A ring-type current transformer on a 24 kV line turns 600 A into 5 A for protection. Design its magnetic core.

- Winding: 120 turns, spread round the whole ring, adding 5 mm on every face.
- It must still drive 30 A at 50 Hz through a loop of 0.5 Ω, which trips the breaker.
- Through the centre runs a live screen, Ø28. Keep at least 30 mm of resin between it and the winding.
- The resin body is Ø188 and 106 mm wide. Keep at least 15 mm of resin outside the winding and at its sides.
- The magnetising current should be as low as possible, as it is the measuring error.
- It is cast in and never serviced; 1,800 a year.

Low magnetising current means no air gap, so the core is a closed ring wound from one strip of grain-oriented steel. The flux then follows the rolling direction all the way round. Stacked rings punched from sheet would cross the grain twice per turn.

The resin limits leave a bore of at least 98 mm, an outside of at most 148 mm and a width of at most 66 mm. I take 100, 146 and 64 mm, which gives 23 × 64 = 1,472 mm² of section. The last millimetre on every face is left for an uneven winding and for its place in the mould.

The loop needs 30 A × 0.5 Ω = 15 V. At 1 T the core gives 4.44 × 50 × 120 × 0.001472 = 39 V, so it works near 0.38 T, far from saturation.

It is the magnetising current that asks for so large a core. One of 104, 140 and 50 mm would be far from saturation too, at 0.63 T, but it has only 18 × 50 = 900 mm² and leaves room unused. The larger section lowers the flux density by 39% and the magnetising current with it. The resin is still 31 mm thick inside the winding, and 16 mm outside it and at its sides.

The strip is 0.3 mm thick, which makes about 77 layers. It is tacked, annealed to undo the strain of winding, and impregnated so that the layers hold together under the winding.

The part in FreeCAD (millimetres):

```python
"""CT core."""

import FreeCAD as App
import Part
from FreeCAD import Vector

CT_CORE = (146, 100, 64)

outside, bore, width = CT_CORE
base = Vector(0, 0, -width / 2)

core = Part.makeCylinder(outside / 2, width, base)
result = core.cut(Part.makeCylinder(bore / 2, width, base))
Part.show(result)
```
